- Lifts one corner of a 30 g toy quadcopter, turning anticlockwise seen from above.
- Heights are from the top of the motor can, on its axis.
- Shaft: plain, 0.8 mm across, ending at +5 mm with a 0.1 mm chamfer.
- Motor mount and struts below reach up to +0.5 mm.
- Duct round it: inner radius 16.1 mm at +1 mm, opening to 18 mm at +5.7 mm.
- Thrust: 0.075 N in a hover at 25,000 rpm, for about 0.5 mN m; 0.13 N at full throttle.
- Unloaded speed 60,000 rpm; a blocked motor gives 2.2 mN m.
- Pushed on and pulled off by hand; it must always seat at the same height.
- Motor mounts for this direction carry one dot, those for the other direction two. The user must be able to match them.
- Indoors, with blades striking furniture. 400,000 a year.

Blades that strike furniture should bend, so the propeller is moulded in PP, hub and blades in one shot. At 60,000 rpm the tips move at 96 m/s, and the pull at the root is about 0.5 × 900 × 96² = 4 MPa, which PP bears easily.

A diameter of 30.5 mm leaves 0.85 mm to the duct. Four blades, up to 5.4 mm wide in plan and 0.7 mm thick, give area within that circle. Their pitch falls from 34° near the hub to 19° near the tip, as the blade speed rises.

The hub's underside sits at +1 mm, 0.5 mm clear of the mount. A shoulder 4 mm up the bore stops the shaft and sets this height. Three flats round a 0.76 mm circle grip the 0.8 mm shaft with an estimated 13 N; at 0.4 mm radius that holds 5.2 mN m, over twice the stall torque. The hub is hollow round a 2.3 mm boss, to avoid a thick lump. One pip on the dome matches the mount's dot.

CAD program (CadQuery, mm):

```python
"""Propeller CCW. Its origin is on the axis at the hub's underside, 1 mm above the motor can's top; PROP_Z and MOTOR_Z are heights above the motor mount's underside."""

from math import hypot, radians, sqrt, tan
import cadquery as cq

DRAFT = 1
STRAP_T = 0.8
PIP_D = 0.6
PIP_H = 0.1
PIP_AT = 1.7
PROP_D = 30.5
PROP_Z = 17.8
BLADES = 4
HUB_D, HUB_H, DOME_H = 7.1, 6.8, 2.9
HUB_WALL, HUB_BOSS_D = 0.7, 2.3
PROP_BORE, PROP_GRIP = 0.9, 0.76  # three flats in the bore grip the 0.8 mm motor shaft with about 13 N
VENT_D = 0.6  # above the shoulder that the shaft stops on
BORE_LEAD_IN = 0.4
TIP_CORNER_R = 0.9
TIP_TRIM = [(0, -1.7), (16.5, -2.1), (16.5, 1.45), (0, 8.4)]  # just outside the edges; its corners round the tip
CAMBER = 0.07
BLADE = [(1.5, -1.15, 0.5, 1.5, 3.8, 0.7), (2.8, -1.25, 0.5, 2.55, 3.9, 0.7), (4.3, -1.35, 0.5, 3.35, 3.7, 0.7), (6.4, -1.5, 0.5, 3.85, 3.3, 0.7),
         (8.5, -1.6, 0.5, 3.8, 2.95, 0.7), (10.5, -1.75, 0.55, 3.45, 2.65, 0.7), (12.5, -1.85, 0.6, 2.95, 2.4, 0.7), (14.5, -2.0, 0.7, 2.2, 2.15, 0.7),
         (16.5, -2.1, 0.8, 1.3, 1.9, 0.7)]
AEROFOIL = [(0, 0.55), (0.15, 0.88), (0.35, 1), (0.55, 1), (0.75, 1), (0.9, 0.88), (1, 0.55)]
MOTOR_L = 16
SHAFT_OUT = 5
MOTOR_Z = STRAP_T


def lean(height, angle=DRAFT):
    return height * tan(radians(angle))


def blade_line(station, side):
    """Points from trailing to leading edge at one station: side 1 the upper face, -1 the lower, 0 the camber line."""
    _, y0, z0, y1, z1, thick = station
    chord = hypot(y1 - y0, z1 - z0)
    steep = chord / (y1 - y0)
    return [(y0 + s * (y1 - y0), z0 + s * (z1 - z0) + 4 * CAMBER * chord * s * (1 - s) + side * share * thick * steep / 2) for s, share in AEROFOIL]


def blade():
    """One anticlockwise blade along +X."""
    sections = []
    for station in BLADE:
        upper, lower = blade_line(station, 1), blade_line(station, -1)
        section = (
            cq.Workplane("YZ", origin=(station[0], 0, 0))
            .spline(upper)
            .lineTo(*lower[-1])
            .spline(lower[-2::-1], includeCurrent=True)
            .close()
        )
        sections.append(section.val())
    one = cq.Solid.makeLoft(sections)
    # Tip, with rounded corners
    disc = cq.Workplane("XY", origin=(0, 0, -1)).circle(PROP_D / 2).extrude(HUB_H)
    plan = (
        cq.Workplane("XY", origin=(0, 0, -1))
        .polyline(TIP_TRIM)
        .close()
        .extrude(HUB_H)
        .intersect(disc)
        .edges("|Z")
        .filter(lambda e: e.Center().x > 1 and abs(e.Center().y) > TIP_CORNER_R)
        .fillet(TIP_CORNER_R)
    )
    return plan.intersect(cq.Workplane(obj=one))


def hub_hollow():
    """The ring-shaped room in the hub, round the shaft's boss."""
    inner, outer, shoulder = HUB_BOSS_D / 2, HUB_D / 2 - HUB_WALL, HUB_H - DOME_H
    return (
        cq.Workplane("XZ")
        .polyline([(inner, 0), (outer, 0), (outer - lean(shoulder), shoulder + HUB_WALL), (inner + lean(HUB_H), HUB_H - 1.2 * HUB_WALL)])
        .close()
        .revolve(360, (0, 0, 0), (0, 1, 0))
        .edges("%CIRCLE")
        .filter(lambda e: e.Center().z > 1)
        .fillet(HUB_WALL / 2)
    )


def shaft_hole():
    """The bore with its three flats and lead-in, the shoulder that sets the propeller's height, and the vent."""
    bore, vent, tip = PROP_BORE / 2, VENT_D / 2, MOTOR_Z + MOTOR_L + SHAFT_OUT - PROP_Z
    flats = cq.Workplane("XY").polygon(3, 2 * PROP_GRIP).extrude(HUB_H + 1)
    lead_in = cq.Workplane(obj=cq.Solid.makeCone(vent + BORE_LEAD_IN, vent, BORE_LEAD_IN))
    return (
        cq.Workplane("XZ")
        .polyline([(0, 0), (bore, 0), (bore, tip - bore + vent), (vent, tip), (vent, HUB_H + 1), (0, HUB_H + 1)])
        .close()
        .revolve(360, (0, 0, 0), (0, 1, 0))
        .intersect(flats)
        .union(lead_in)
    )


def pip():
    """A low cone on the hub's dome."""
    top = HUB_H - DOME_H + DOME_H * sqrt(1 - (2 * PIP_AT / HUB_D) ** 2) + 2 * PIP_H
    cone = cq.Solid.makeCone(PIP_D / 2, PIP_D / 2 + PIP_H, HUB_WALL, cq.Vector(PIP_AT, 0, top), cq.Vector(0, 0, -1))
    return cq.Workplane(obj=cone)


def make_propeller_ccw():
    shoulder = HUB_H - DOME_H
    propeller = (
        cq.Workplane("XZ")
        .lineTo(HUB_D / 2, 0)
        .lineTo(HUB_D / 2, shoulder)
        .ellipseArc(HUB_D / 2, DOME_H, 0, 90)
        .close()
        .revolve(360, (0, 0, 0), (0, 1, 0))
    )
    one = blade()
    for i in range(BLADES):
        propeller = propeller.union(one.rotate((0, 0, 0), (0, 0, 1), i * 360 / BLADES))
    return propeller.union(pip()).cut(hub_hollow()).cut(shaft_hole())


result = make_propeller_ccw()
```
